The front plate closes an instrument's electronics box and ties it to the sleeve that carries it. Positions are from the centre of the housing's end, seen from the front.

The housing's end is 104 × 124 mm with 2 mm corners. It has six ports for 3.5 mm tapping screws, ±47 mm sideways at heights 0 and ±57 mm. The upper right screw also holds an earth braid's lug.

The sleeve's axis is 12 mm below the centre. Its 54 mm boss passes forward through the plate, and its 78 mm flange lies against the plate's back. The flange has four M3 threads on a 68 mm circle, at 0, 90, 180 and 270°. A 61 mm collar on the boss is turned by bare hand, 4.5 mm in front of the plate.

As an upper bound for the box's weight take 44 N, acting 98.5 mm behind the plate's outer face. Indoor use; 1,000 a year.

Everything this plate touches is flat, so it is laser cut from 3 mm 5052-H32 sheet, countersunk, masked and painted black. The outline repeats the housing's 104 × 124 mm, and six 3.9 mm holes clear the tapping screws.

A 54.4 mm hole, 12 mm below the centre, leaves 0.2 mm all round the sleeve's boss. Four countersunk holes round it hold the sleeve. Sunk heads keep the face smooth where fingers go round the collar.

The countersinks set the thickness. From 6.8 to 3.4 mm at 90° they are 1.7 mm deep, which leaves 1.3 mm of straight hole; 1.5 mm sheet would be cut right through. Between countersink and centre hole stay 34 − 3.4 − 27.2 = 3.4 mm.

The box's moment is at most 44 N × 0.0985 m = 4.3 N·m. If the plate tilts on the upper edge of the sleeve's flange, the lower screw alone takes 4.3 / (0.034 + 0.039) = 59 N, which is little for an M3 screw.

CAD program (CadQuery, mm):

```python
"""Front plate."""

import cadquery as cq

BOX_W = 104
BOX_H = 124
BOX_ROUND = 2
BOX_RISE = 12
FRONT_T = 3
END_SCREW_Y, END_SCREW_Z, END_SCREW_HOLE = 47, 57, 3.9
END_SCREWS = [(y, z) for y in (-END_SCREW_Y, END_SCREW_Y) for z in (-END_SCREW_Z, 0, END_SCREW_Z)]
M3_HOLE = 3.4
M3_SINK = 6.8
COLLAR_THREAD = 54
SLEEVE_SCREW_R = 34


def end_plate(thickness):
    return (
        cq.Workplane("XY")
        .box(BOX_W, BOX_H, thickness, centered=(True, True, False))
        .edges("|Z")
        .fillet(BOX_ROUND)
        .faces(">Z")
        .workplane(origin=(0, 0, thickness))
        .pushPoints(END_SCREWS)
        .hole(END_SCREW_HOLE)
    )


plate = (
    end_plate(FRONT_T)
    .faces(">Z")
    .workplane(origin=(0, -BOX_RISE, FRONT_T))
    .hole(COLLAR_THREAD + 0.4)
    .faces(">Z")
    .workplane(origin=(0, -BOX_RISE, FRONT_T))
    .polarArray(SLEEVE_SCREW_R, 0, 360, 4)
    .cskHole(M3_HOLE, M3_SINK, 90)
)

result = plate
```
